In a valve's stuffing box this ring passes the gland's push on to the graphite packing and adds a second barrier against 25 bar water at 100 °C.
- Datum: top of the new packing.
- Shaft: 24.96 mm, turning a quarter turn.
- Stuffing bore: 35 mm; its mouth lies 9 mm above the datum, with a lead-in chamfer over the last 1.2 mm.
- Gland: a flat plate that bears on the ring's top and must start 7 mm above the mouth, so that it can follow the packing down.
- Seal to both shaft and bore with stock O-rings of 2 mm cord.
- 400 a year.

The height follows from the gland: 9 mm down to the packing plus 7 mm of travel makes 16 mm. The ring is turned from 316 tube, 25.2 mm in the bore and 34.9 mm outside, so it slides freely and leaves the sealing to the rings.

Both grooves are 2.7 mm wide and leave 1.5 mm of room for the 2 mm cord, which squeezes it by a quarter.

Where they sit matters. The outer groove is centred 4.5 mm above the packing and ends at 5.9 mm, below the mouth's chamfer at 7.8 mm, so its O-ring seals from the first day. The inner one only needs the shaft and sits higher, at 11 mm. Staggered like this, each groove has about 3.4 mm of wall behind it; side by side they would leave 2 mm.

Small chamfers on all ends help it into the bore.

CAD program (OpenSCAD, mm):

```openscad
// Seal bushing.

$fn = 96;

STEM_D = 25;
PACKING_D = 35;
BUSHING_H = 16;
GROOVE_W = 2.7;
GROOVE_DEPTH = 1.5;
BUSHING_GROOVES = [4.5, 11]; // outer, inner
CHAMFER = 0.3;

FOLLOWER_D = [STEM_D + 0.2, PACKING_D - 0.1]; // the bushing's bore and outside

module ring(bore, outside, height) {
    rotate_extrude()
        translate([bore / 2, 0])
            square([(outside - bore) / 2, height]);
}

// A ring with all four circular edges chamfered by c.
module chamfered_ring(bore, outside, height, c) {
    ri = bore / 2;
    ro = outside / 2;
    rotate_extrude()
        polygon([
            [ri + c, 0], [ro - c, 0],
            [ro, c], [ro, height - c],
            [ro - c, height], [ri + c, height],
            [ri, height - c], [ri, c]
        ]);
}

// The room of an O-ring groove in a face of radius r.
module groove(r, z, inside = false) {
    floor_r = inside ? r + GROOVE_DEPTH : r - GROOVE_DEPTH;
    bore = inside ? 2 * r - 2 : 2 * floor_r;
    outside = inside ? 2 * floor_r : 2 * r + 2;
    translate([0, 0, z - GROOVE_W / 2])
        ring(bore, outside, GROOVE_W);
}

difference() {
    chamfered_ring(FOLLOWER_D[0], FOLLOWER_D[1], BUSHING_H, CHAMFER);
    groove(PACKING_D / 2, BUSHING_GROOVES[0]);
    groove(STEM_D / 2, BUSHING_GROOVES[1], inside = true);
}
```
